Below each cylinder of a motion platform hangs a servo motor, in an open cage between two steel plates. Four posts join the plates and carry the whole leg force past the motor. Design the post.

The plates' inner faces are 191 mm apart. At each post, either plate has a locating bore 9 mm across and 3.5 mm deep, with a 0.5 mm bevel at its mouth, then a 6.6 mm hole through the rest of its 14 mm. M6 × 25 screws with 1.6 mm spring washers come from outside. The four posts share up to 20 kN, push or pull, when a leg hits its end stop. They stay visible and get handled, indoors. We need 960 a year, all interchangeable.

One post takes 5 kN. In a pull this passes through the M6 screw: 5,000 N / 20.1 mm² = 249 MPa, which a common stainless screw of class 70 stands. The post itself is 13 mm bar. Around its threaded hole 104 mm² remain, and 34 in the spigot, so 5 kN gives at most 147 MPa.

Thirteen millimetres also gives a shoulder outside the plate's bevelled bore, a ring from 10 to 13 mm. The 191 mm between the shoulders sets how parallel the plates lie, so this is the length to hold closely.

At each end an 8.9 mm spigot, 3 long, drops into the 9 mm bore and takes side load off the screw. It stops 0.5 short of the bore's floor, so the shoulder always seats first. The M6 thread is 14.5 deep, and the screw uses 12.4 of it.

Bright stainless 303 turns easily and needs no paint.

CAD program (FreeCAD, mm):

```python
"""Tie rod."""

import FreeCAD as App
import Part
from FreeCAD import Vector

PITCH = {3: 0.5, 4: 0.7, 5: 0.8, 6: 1, 8: 1.25, 10: 1.5}
CORE = {3: 2.5, 4: 3.3, 5: 4.2, 6: 5, 8: 6.8, 10: 8.5}
CAGE_T = 14
FOOT_Z, HEAD_Z = 39, 244
TIE_D = 13
TIE_M = 6
TIE_L = HEAD_Z - FOOT_Z - CAGE_T
TIE_SPIGOT_D, TIE_SPIGOT_H, TIE_TAP = 9, 3, 14.5


def core_depth(size, depth):
    return depth + 2 * PITCH[size]


def tapped(size, depth, point, direction):
    hole = Part.makeCylinder(size / 2, depth, point, direction)
    core = Part.makeCylinder(CORE[size] / 2, core_depth(size, depth), point, direction)
    return hole.fuse(core)


spigots = Part.makeCylinder((TIE_SPIGOT_D - 0.1) / 2, TIE_L + 2 * TIE_SPIGOT_H, Vector(0, 0, -TIE_SPIGOT_H))
spigots = spigots.makeChamfer(0.3, [e for e in spigots.Edges if isinstance(e.Curve, Part.Circle)])
TIE_ROD = Part.makeCylinder(TIE_D / 2, TIE_L).fuse(spigots).removeSplitter()

part = TIE_ROD.cut(tapped(TIE_M, TIE_TAP, Vector(0, 0, -TIE_SPIGOT_H), Vector(0, 0, 1)))
part = part.cut(tapped(TIE_M, TIE_TAP, Vector(0, 0, TIE_L + TIE_SPIGOT_H), Vector(0, 0, -1)))

result = part.removeSplitter()
Part.show(result)
```
